- Houses a motor speed controller on top of a drone's 40 mm arm tube. Datum: tube axis below the tube's lead port; x toward the motor, z up, mm.
- Port: 23 mm, lined with a rubber sleeve of 21 mm bore, 6 mm long. The board's plugs pass it, within an 18.6 mm circle.
- Lid: a 110 × 46 mm heat sink centred at x = 28, underside at z = 38, with 2.9 mm tapping screws at x = −22.5 and 78.5, y = ±18.5. It carries the board, whose other parts hang to z = 24.6.
- Lid seal: 2.5 mm rubber, to be squeezed to 2 mm. A block on it reaches down to z = 31 in the case's end wall, where it grips the motor leads and closes their way out.
- Three 3.5 mm leads go to the motor at z = 34, 4.6 mm apart.
- Motor mount: starts at x = 95.5, top at z = 24, M3 threads at (99.5, ±16).
- A U-strap round the tube holds the other end at x = −21.5, with a 2.2 mm tapping screw on each side at z = 13.
- Heat, vibration, spray; 2,000 a year.

The case has to sit on a round tube, seal a lid and reach the motor mount, which one moulding in PA6-GF30 can do. The material stands the heat and takes screws directly.

Its 2.2 mm floor rests on the tube at z = 20, and skirts run down both sides to the tube's axis. A collar enters the port by 6 mm. Its bore is 18.6 mm, just enough for the plugs, and its 21 mm outside fits the rubber sleeve.

The rim lies at z = 36. Four small collars stand 2 mm above it at the lid's screws, so the lid lands on them and the seal cannot be crushed further.

A notch 17 mm wide lets the motor leads out through the end wall, between two upright cheeks. The seal's block fills it round the leads. A 3 mm tab runs onto the mount and takes its two screws. At the other end, pilot holes for the strap's screws are drilled after moulding.

The model, in CadQuery:

```python
"""Controller case.

The origin lies on the tube's axis under the middle of the lid, 28 mm from the brief's datum toward the motor.
MOUNT_FROM, ESC_X, TAB_SCREWS and TAB_TO count from the motor's axis, which stands at x = 119.5 here.
"""

import math
import cadquery as cq

DRAFT = 1
BORE_DRAFT = 0.5
CLEAR = {2.2: 2.4, 2.5: 2.9, 3: 3.4, 4: 4.5, 5: 5.5, 6: 6.6}  # clearance holes
TUBE_D = 40
MOUNT_FROM = -52
MOUNT_TOP = 24
ESC_X, ESC_L, ESC_W, ESC_WALL, ESC_SKIRT, ESC_TOP = -119.5, 110, 46, 2.2, 0, 38
ESC_SCREWS = [(x, y) for x in (-50.5, 50.5) for y in (-18.5, 18.5)]
LID_GAP = 2
LID_STOP_D = 4.4
ESC_BELT, ESC_BELT_OUT = 5, 0.8  # a rib along each long side of the case
ESC_HOLE_X = -28
LINER_D = 21
LINER_BORE = 18.6
LINER_Z = 14
TAB_SCREWS = [(-48, -16), (-48, 16)]
TAB_T = 3
TAB_TO = -44.5
PHASE_Z = 34
STRAP_X = -49.5
STRAP_SCREW = 13
NECK_TO, CHEEK_Y, CHEEK_TO, CHEEK_TOP = MOUNT_FROM - 0.4 - ESC_X, 10.8, 73, 35.5  # the case runs on into the mount; two cheeks on it shield the phase leads


def slope(degrees):
    return math.tan(math.radians(degrees))


def cone(r0, r1, height, x, y, z):
    """An upright cone with its low end, of radius r0, at z."""
    return cq.Workplane(obj=cq.Solid.makeCone(r0, r1, height, cq.Vector(x, y, z)))


def rounded(length, width, corner):
    return cq.Sketch().rect(length, width).vertices().fillet(corner)


def drafted_box(length, width, corner, z0, z1, grow=0.0):
    """A rounded box from z0 to z1, which is widest at z0; grow widens it there."""
    lean = abs(z1 - z0) * slope(BORE_DRAFT + 0.1)
    ends = [
        rounded(length + 2 * g, width + 2 * g, corner + g).moved(cq.Location((0, 0, z)))
        for z, g in ((z0, grow), (z1, grow - lean))
    ]
    return cq.Workplane("XY").placeSketch(*ends).loft(ruled=True)


ESC_FLOOR = TUBE_D / 2 + ESC_WALL
ESC_RIM, NOTCH_W, NOTCH_Z, NOTCH_DRAFT = ESC_TOP - LID_GAP, 17, PHASE_Z - 3, 2


def controller_room():
    room = drafted_box(ESC_L, ESC_W, 4, ESC_TOP, ESC_FLOOR, -ESC_WALL)
    room = room.faces("<Z").edges().fillet(ESC_WALL / 2)
    for x, y in ESC_SCREWS:
        room = room.cut(cone(3.2, 3, ESC_TOP - ESC_FLOOR, x, y, ESC_FLOOR))
    return room


def controller_saddle():
    neck = NECK_TO - ESC_L / 2
    saddle = (
        drafted_box(ESC_L, ESC_W, 4, ESC_SKIRT, TUBE_D / 2, -ESC_WALL - 0.25)
        .faces(">Z").edges().fillet(ESC_WALL / 2)
    )
    neck_room = (
        drafted_box(neck + ESC_WALL, ESC_W, 4, ESC_SKIRT, MOUNT_TOP, -ESC_WALL - 0.25)
        .faces(">Z").edges().fillet(ESC_WALL / 2)
        .translate((NECK_TO - (neck + ESC_WALL) / 2, 0, 0))
    )
    # pads for the strap's screws
    pads = (
        cq.Workplane("XY", origin=(STRAP_X - 2, 0, TUBE_D / 2))
        .transformed(rotate=(180, 0, 0))
        .pushPoints([(0, s * ESC_W / 2) for s in (1, -1)])
        .rect(14, 10.6)
        .extrude(TUBE_D / 2 - STRAP_SCREW + 3.5, taper=DRAFT)
    )
    return saddle.union(neck_room).cut(pads)


def cheek_root(edge):
    c = edge.Center()
    if not (ESC_L / 2 - 0.5 < c.x < CHEEK_TO + 0.5 and abs(c.y) < CHEEK_Y + 2):
        return False
    return abs(c.z - MOUNT_TOP - TAB_T) < 0.01 or (c.x < ESC_L / 2 and MOUNT_TOP + TAB_T < c.z < CHEEK_TOP - 1)


def controller_case_moulding():
    neck = NECK_TO - ESC_L / 2
    case = drafted_box(ESC_L, ESC_W, 4, MOUNT_TOP, ESC_RIM).union(
        drafted_box(ESC_L + neck, ESC_W, 4, MOUNT_TOP, ESC_SKIRT).translate((neck / 2, 0, 0))
    )
    stops = cq.Workplane("XY", origin=(0, 0, ESC_RIM)).pushPoints(ESC_SCREWS).circle(LID_STOP_D / 2).extrude(LID_GAP)
    belt = (
        cq.Workplane("XY", origin=(0, 0, MOUNT_TOP))
        .placeSketch(rounded(ESC_L - 8, ESC_W + 2 * ESC_BELT_OUT, ESC_BELT_OUT))
        .extrude(ESC_BELT, taper=4)
    )
    tab = (
        cq.Workplane("XY", origin=(TAB_TO - ESC_X - 15, 0, MOUNT_TOP))
        .placeSketch(rounded(30, ESC_W, 3))
        .extrude(TAB_T, taper=DRAFT)
    )
    for x, y in TAB_SCREWS:
        tab = tab.cut(cone(CLEAR[3] / 2, CLEAR[3] / 2 + TAB_T * slope(DRAFT), TAB_T, x - ESC_X, y, MOUNT_TOP))
    cheek_l = CHEEK_TO - ESC_L / 2 + 1
    cheeks = (
        cq.Workplane("XY", origin=(CHEEK_TO - cheek_l / 2, 0, MOUNT_TOP + TAB_T))
        .pushPoints([(0, CHEEK_Y), (0, -CHEEK_Y)])
        .rect(cheek_l, 2)
        .extrude(CHEEK_TOP - MOUNT_TOP - TAB_T, taper=DRAFT)
    )
    case = case.union(stops).union(belt).union(tab).union(cheeks)
    case = case.edges().filter(cheek_root).fillet(1)  # the cheeks' roots

    case = case.cut(controller_room()).cut(controller_saddle())
    case = case.cut(cq.Workplane("YZ").circle(TUBE_D / 2 - 0.02).extrude(ESC_L, both=True))
    low = NOTCH_W / 2 - (ESC_TOP - NOTCH_Z) * slope(NOTCH_DRAFT)
    notch = (
        cq.Workplane("YZ", origin=(ESC_L / 2, 0, 0))
        .polyline([(-low, NOTCH_Z), (low, NOTCH_Z), (NOTCH_W / 2, ESC_TOP), (-NOTCH_W / 2, ESC_TOP)])
        .close()
        .extrude(2 * ESC_WALL, both=True)
    )
    case = case.cut(notch)
    case = case.union(cone(LINER_D / 2, LINER_D / 2 + 0.1, TUBE_D / 2 + 1 - LINER_Z, ESC_HOLE_X, 0, LINER_Z))
    case = case.cut(cone(LINER_BORE / 2 + 0.1, LINER_BORE / 2, ESC_FLOOR - LINER_Z, ESC_HOLE_X, 0, LINER_Z))
    for x, y in ESC_SCREWS:
        case = case.cut(cone(1.1, 1.25, ESC_TOP - ESC_FLOOR - 0.5, x, y, ESC_FLOOR + 0.5))
    return case


def strap_hole(d, depth):
    """A blind hole with the drill's point, into the case's +y side."""
    return (
        cq.Workplane("XY", origin=(STRAP_X, ESC_W / 2, STRAP_SCREW))
        .polyline([(0, 1), (d / 2, 1), (d / 2, -depth), (0, -depth - 0.3 * d)])
        .close()
        .revolve(360, (0, 0), (0, 1))
    )


hole = strap_hole(1.8, 7)
result = controller_case_moulding().cut(hole).cut(hole.mirror("XZ"))
```
